- A cryopump hangs from this flange, at the lower end of a vacuum duct.
- Datum: the joint face, looking down.
- The pump's flange is ISO-F200: 285 across, 16 thick, with twelve 11 mm holes on a 260 circle, the first 15 degrees from the machine's left-right axis.
- Between them lies a centring ring with its O-ring: 212.7 across where it enters each flange by 2, and 3.9 thick between the faces.
- The duct's neck, 154 outside and 150 inside, comes from above and ends 8 above the face.
- A drum's underside lies 68 above the face, which leaves little room for tools there.
- The pump weighs 20.5 kg. Under vacuum, air presses it upward with about 3.6 kN.
- While the pump is warmed up, nitrogen from a 1 bar supply flows through it and leaves by its relief valve. At the full 1 bar it would press the pump down with 3.6 kN.
- One per machine, 20 a year.

The pump's standard fixes the face: 285 across, with a recess of 213 that centres the ring with 0.15 all round. It is 4.5 deep, so that the ring's 2 mm lip never touches bottom and its web alone sets the gap.

I tap the twelve M10 holes instead of using nuts. Only 52 mm remain between the flange's back and the drum, and this way the pump is bolted up from below with one spanner. A 30 mm screw passes the pump's 16 and the ring's 3.9, and has 10 left in the thread, a full diameter. 

The screws carry little. When vented they hold 200 N of pump and squeeze the O-ring, which takes about 3 kN at 4 N per mm of its length. Purge gas at the full 1 bar would add 3.6 kN. That makes 6.8 kN, or 570 N for each of the twelve, and a stainless M10 bears over 10 kN. Under vacuum the air holds the joint shut.

The back has a 154.3 socket, 8 deep, for the neck. Below it the bore is 150, flush with the neck's. The piece is turned from 304L, which welds to the neck, and is electropolished after welding.

The model, in OpenSCAD:

```openscad
// Pump flange, drawn upside down: the joint face is z = 0 and looks toward +z, which is down in the machine.

$fn = 240;

PUMP_BORE = 150;
RISER_D = 154;

ISO_T = 16;
ISO_SOCKET = 8;

eps = 0.01;

module ring_of(circle, n, start = 0)
    for (k = [0 : n - 1])
        rotate([0, 0, start + 360 * k / n])
            translate([circle / 2, 0, 0])
                children();

module iso_disc(d)
    difference() {
        translate([0, 0, -ISO_T])
            cylinder(d = d, h = ISO_T);
        translate([0, 0, -ISO_T - eps])
            cylinder(d = PUMP_BORE, h = ISO_T + 2 * eps);
        translate([0, 0, -ISO_T - eps])
            cylinder(d = RISER_D + 0.3, h = ISO_T - ISO_SOCKET + eps);
    }

module pump_flange()
    difference() {
        iso_disc(285);  // ISO-F200
        translate([0, 0, -4.5])
            cylinder(d = 213, h = 4.5 + eps);
        ring_of(260, 12, 15)  // ISO-F200
            translate([0, 0, -ISO_T - eps])
                cylinder(d = 10, h = ISO_T + 2 * eps);
    }

pump_flange();
```
